- Joins motor, reducer and wrist housing on a robot's last axis, all on one centre line. Datum: the reducer's rear mounting face.
- Reducer: 73 mm flange, rear pilot 44 mm standing back 2 mm. Eight M3 screws on a 65 mm circle pass through it and on into the wrist.
- Motor: its 40 mm square flange, 6 mm thick, must seat 12 mm behind the datum. Pilot 30 mm, two M4 by 12 screws from behind on a 46 mm circle.
- Wrist housing: front face 8 mm behind the datum, with a 56 mm H7 bore, through which the motor is put in from the front.
- The space between motor and reducer holds grease, which must stay in.
- Peak torque 23 N m. Outside exposed to spatter.
- 300 a year.

The motor passes through the wrist's bore, so it cannot be bolted to the wrist itself. This ring closes the bore behind it, and motor and ring go in as one unit.

All its fits are round and on one axis, so it is turned from 6061-T6; only the screw holes are drilled. A flange of 76 mm, 8 mm thick, lies between reducer and wrist. A spigot 4 mm longer fits the wrist's bore with 0.02 mm of play and brings the motor's seat to 12 mm.

In front, a recess 2.5 mm deep centres the reducer's pilot and leaves 0.5 mm beneath it, so the flange seats first. The 30 mm bore centres the motor. Its M4 threads are 7 mm deep and end blind, with about 0.8 mm of metal left at the recess, so no grease creeps out along them. Liquid gasket on both seats closes the rest.

The part in CadQuery (millimetres):

```python
"""Twist adapter."""

import math
import cadquery as cq

ADAPTER_T = 8
SERVO_PILOT = 30
SERVO_PCD = 46
TWIST_BACK = 44
TWIST_PILOT = 56
TWIST_PCD = 65
FIT = 0.02  # what a pilot's seat is larger than the pilot
MILL_POINT = 140  # degrees at the points of the drills
PITCH = 0.7  # M4
CLEAR = 3.4  # M3
NOSE_D = 76
ADAPTER_RECESS, ADAPTER_THREAD = 2.5, 7  # for the reducer's pilot, and for the motor's screws, which end blind behind it

outside = [
    (NOSE_D - 1, 0),
    (NOSE_D, -0.5),
    (NOSE_D, -ADAPTER_T),
    (TWIST_PILOT - FIT, -ADAPTER_T),
    (TWIST_PILOT - FIT, -ADAPTER_T - 3.5),
    (TWIST_PILOT - 1, -ADAPTER_T - 4),
]
bore = [
    (TWIST_BACK + 1, 0),
    (TWIST_BACK + FIT, -0.5),
    (TWIST_BACK + FIT, -ADAPTER_RECESS),
    (SERVO_PILOT + FIT, -ADAPTER_RECESS),
    (SERVO_PILOT + FIT, -ADAPTER_T - 4),
]
adapter = (
    cq.Workplane("XZ")
    .polyline([(d / 2, z) for d, z in outside + bore[::-1]])
    .close()
    .revolve(360, (0, 0, 0), (0, 1, 0))
)

# case screws
case_screws = (
    cq.Workplane("XY")
    .polarArray(TWIST_PCD / 2, 180 / 8, 360, 8)
    .circle(CLEAR / 2)
    .extrude(-ADAPTER_T)
)

# motor screws
thread_d = 4
drill = round(thread_d - PITCH + 0.01, 1)
drilled = ADAPTER_THREAD + 2 * PITCH
cone = drill / 2 / math.tan(math.radians(MILL_POINT / 2))
tapped = (
    cq.Workplane("XZ")
    .polyline([
        (0, 0),
        (thread_d / 2, 0),
        (thread_d / 2, ADAPTER_THREAD),
        (drill / 2, ADAPTER_THREAD),
        (drill / 2, drilled),
        (0, drilled + cone),
    ])
    .close()
    .revolve(360, (0, 0, 0), (0, 1, 0))
)
motor_screws = (
    cq.Workplane("XY", origin=(0, 0, -ADAPTER_T - 4))
    .polarArray(SERVO_PCD / 2, 45, 360, 2)
    .eachpoint(lambda loc: tapped.val().moved(loc), True)
)

result = adapter.cut(case_screws).cut(motor_screws)
```
